In a robot's base a fixed plastic tube leads the cables up through a spinning hollow shaft and into the turret. Its upper end needs a guide in the turret, which also keeps the reducer's grease below.

- Turret, cast aluminium: a 98 mm bore, 5 mm deep, open downward, with a 93 mm throat above it.
- Tube: 33 mm in diameter inside the shaft, 32 mm at its top. The top ends 11 mm above the bore's lower edge.
- Hollow shaft: 34 mm bore, up to 3,600 rpm. The tube must never touch it.
- Seal: 32 × 42 × 4 mm, running on the tube's top.
- The turret turns ±170° round the tube, at 45 rpm at most.
- No outside load. Grease below, cables above.
- 1,000 turrets a year, one guide in each.

Only 0.5 mm separates the tube from the spinning shaft, so the guide must hold the tube closer than that. Its bore is 32.2 mm, which lets the tube move 0.1 mm to each side.

The part is a disc with a low collar, turned from 6061. A plastic disc of this size would grow and shrink far more than the turret as the base warms, and its press fit would suffer. Aluminium follows the casting. The disc is 98.07 mm across and 5 mm thick, and the press fit holds it without screws and keeps grease from passing its edge.

The collar is 50 mm across and goes up through the throat. It has a 42 mm seat, 4.5 mm deep, for the seal, with 4 mm of wall round it. The whole part is 9.5 mm high, so the tube's end still stands above the seal.

CAD program (OpenSCAD, mm):

```openscad
// J1 tube guide. Pressed into the turret. It holds the J1 tube clear of the reducer's hollow shaft, and its seal shuts the grease in.

$fn = 192;

J1_TUBE_SEAL = [32, 42, 4];  // inner diameter, outer diameter, width
J1_GUIDE_D = 98;
J1_GUIDE_THICK = 5;
J1_GUIDE_GRIP = 0.07;
J1_GUIDE_HIGH = J1_GUIDE_THICK + J1_TUBE_SEAL[2] + 0.5;

edge = 0.5;
flange_r = (J1_GUIDE_D + J1_GUIDE_GRIP) / 2;
collar_r = 50 / 2;
bore_r = (J1_TUBE_SEAL[0] + 0.2) / 2;
seat_r = J1_TUBE_SEAL[1] / 2;

rotate_extrude()
    polygon([
        // outside, rising
        [flange_r - edge, 0],
        [flange_r, edge],
        [flange_r, J1_GUIDE_THICK - edge],
        [flange_r - edge, J1_GUIDE_THICK],
        [collar_r, J1_GUIDE_THICK],
        [collar_r, J1_GUIDE_HIGH - edge],
        [collar_r - edge, J1_GUIDE_HIGH],
        // inside, falling
        [seat_r + edge, J1_GUIDE_HIGH],
        [seat_r, J1_GUIDE_HIGH - edge],
        [seat_r, J1_GUIDE_THICK],
        [bore_r + edge, J1_GUIDE_THICK],
        [bore_r, J1_GUIDE_THICK - edge],
        [bore_r, edge],
        [bore_r + edge, 0]
    ]);
```
